The front and back of a welded transformer tank need upright ribs on the inside, standing in the oil, to hold 55 kPa. One design must serve three places.

Take x from the tank's middle and z from the pad. One rib stands at x = 0 on the 6 mm front plate, where it carries a strip of wall 496 wide. Two stand at x = ±170 on the 4 mm back plate, each carrying about 333. The floor's top is at z = 30. The cover's underside is at z = 756; the cover is laid on last and must seat on its own ledges.

Between x = ±147 the coil comes within 49 mm of the back plate, so the back ribs have to pass beside it. Quantity: 3,000 a year.

The front rib has the hardest place, so it sizes all three. As a beam between floor and cover it sees 0.055 × 496 × 726²/8 = 1.8 kN·m. A flat bar 8 × 60 on edge, with a 240 mm strip of the plate it is welded to, has a modulus of about 9.9 cm³, which gives 182 MPa. A 50 mm rib would see about 250 MPa.

S355 leaves a margin of nearly two; S235 would leave less than 1.3. The rib is a plain laser-cut blank without bends.

Both ends taper at 45° from 60 down to 20 deep. A full-depth end would stop abruptly and make a hard spot in the thin wall.

The rib is 724 long. It stands on the floor and ends 2 below the cover, which therefore can't ride on it. At the back, its 8 mm thickness leaves 19 to the coil.

The model, in OpenSCAD:

```openscad
// Wall stiffener. z = 0 is its foot on the floor, 30 above the pad; x = 0 is the middle of its own thickness, and the edge at y = 0 is welded to the plate.

$fn = 96;

TANK_H = 760;
WALL = 4;
INNER_H = TANK_H - WALL;
FLOOR_Z = 26;  // the floor stands clear of the pad
FLOOR_TOP = FLOOR_Z + WALL;
RIB_T = 8;
RIB_H = 60;
RIB_NOSE = 20;
RIB_GAP = 2;

length = INNER_H - FLOOR_TOP - RIB_GAP;
snipe = RIB_H - RIB_NOSE;

module rib() {
    rotate([90, 0, 90])
        linear_extrude(height = RIB_T, center = true)
            polygon([
                [0, 0],
                [RIB_NOSE, 0],
                [RIB_H, snipe],
                [RIB_H, length - snipe],
                [RIB_NOSE, length],
                [0, length]
            ]);
}

rib();
```
